A toy drone holds its height by a small air-pressure sensor on its circuit board, and gusts from the propellers must not reach the sensor directly, though slow pressure changes must. The part covers the sensor, centred on it. Taking the board's top as zero, a plastic ring on the shell above comes down to 1.85 mm; it is 5.2 mm across outside and 3.7 inside, on the same centre. The sensor's port faces up and must stay bare. Assembly is by hand, 100,000 a year, and the part has to stay on the board before the shell is closed.

Air must pass slowly, so the material is open-cell foam: it damps gusts and still lets the pressure through.

The pad is 6 × 6 mm, which reaches 0.4 mm past the 5.2 mm ring on each side and allows for hand placing. It is 2.5 mm thick. The closed shell squeezes it to 1.85 mm under the ring, about a quarter, so the edge seals although the heights of board and shell vary. Inside the ring it is left free over the sensor, which sinks into it.

A flat pad with 1 mm corners is die-cut from sheet. The sheet carries adhesive in two stripes along the pad's edges only, so the pad stays on the board and the port stays bare.

The model, in FreeCAD:

```python
"""Barometer foam."""

import FreeCAD as App
import Part
from FreeCAD import Vector

PAD_R = 1
FOAM_W = 6
FOAM_T = 2.5
length = FOAM_W
width = FOAM_W
thickness = FOAM_T

block = Part.makeBox(length, width, thickness, Vector(-length / 2, -width / 2, 0))
corners = [
    e
    for e in block.Edges
    if e.BoundBox.XLength < 0.01 and e.BoundBox.YLength < 0.01
]

result = block.makeFillet(PAD_R, corners)
Part.show(result)
```
